Needed: a carrier for the electronics of a small aircraft, 200 a year. It is loaded on the bench and slid into the hull from the front.

- The hull has two rails 1.5 mm wide, 37.5 mm to each side of the centre, between walls 89.6 mm apart. The carrier is bonded to the rails. Two frames leave 223 mm of length.
- Only 2.3 mm is free below the rails' tops.
- Positions, back from the front frame: power board at 44 mm, 8 mm right, holes 54 × 42 mm; flight controller at 105 mm, central, 30.5 mm square; radio at 154 mm, 14 mm right, 30.5 mm square. All use M3 standoffs.
- Taped down: speed controller, 58 × 28 mm, at 193 mm, 20 mm left; airspeed sensor, 22 × 16 mm, at 36 mm, 29 mm left.
- The load is about 0.13 kg at 3 g, so 4 N.
- It must insulate, and be light.

With only 2.3 mm beneath it, the tray cannot have ribs, and 4 N over a 75 mm span does not ask for any. A flat sheet 1.5 mm thick is enough, and the low heads of the standoffs' screws still fit below.

Phenolic laminate insulates the boards and is stiff for its weight. Routing cuts the outline and all twelve 3.4 mm holes in one set-up.

The tray is 80 mm wide, so it overlaps both rails and clears the walls by nearly 5 mm on each side. It fills the 223 mm between the frames.

Four windows lie under the boards and beside the speed controller, where nothing is fixed. They take out about 5,000 mm² of sheet, more than a quarter, and save about 10 g. The areas under the two taped units stay whole, because tape needs a full surface.

The part in build123d (millimetres):

```python
"""Avionics tray. X points to the nose and Y to the left; the front frame's rear face is at x = -167, and the tray's top at z = 0."""

from build123d import *

HULL_END = -600
TRAY_T = 1.5
TRAY_HALF = 40
SPIGOT = 12
HATCH_END = -200
FRAME_L = 16
BATTERY_FRAME_X = -159
FRAME_X = (HULL_END + SPIGOT + HATCH_END - FRAME_L / 2) / 2
STACK = 30.5
AVIONICS_TRAY = (BATTERY_FRAME_X - FRAME_L / 2, FRAME_X + FRAME_L / 2)
POWER_AT = (-211, -8)
POWER_HOLES = (54, 42)
PILOT_AT, RADIO_AT, ESC_AT = (-272, 0), (-321, -14), (-360, 20)
STANDOFFS = [(x + i * a / 2, y + j * b / 2) for x, y, a, b in ((*POWER_AT, *POWER_HOLES), (*PILOT_AT, STACK, STACK), (*RADIO_AT, STACK, STACK))
             for i in (-1, 1) for j in (-1, 1)]
M3_CLEAR = 3.4


def tray_outline(ends, windows):
    """A window is its middle, its length and its width."""
    with BuildSketch() as sketch:
        with Locations((sum(ends) / 2, 0)):
            RectangleRounded(ends[0] - ends[1], 2 * TRAY_HALF, 1)
        for middle, length, width in windows:
            with Locations(middle):
                RectangleRounded(length, width, min(width / 2 - 0.1, 5), mode=Mode.SUBTRACT)
    return sketch.sketch


def avionics_tray_outline():
    return tray_outline(AVIONICS_TRAY, [(POWER_AT, 42, 46), (PILOT_AT, 20, 60), (RADIO_AT, 20, 36), ((ESC_AT[0] - 4, RADIO_AT[1] - 2), 38, 32)])


with BuildPart() as tray:
    extrude(avionics_tray_outline(), amount=-TRAY_T)
    with Locations(*STANDOFFS):
        Hole(M3_CLEAR / 2)

result = tray.part
```
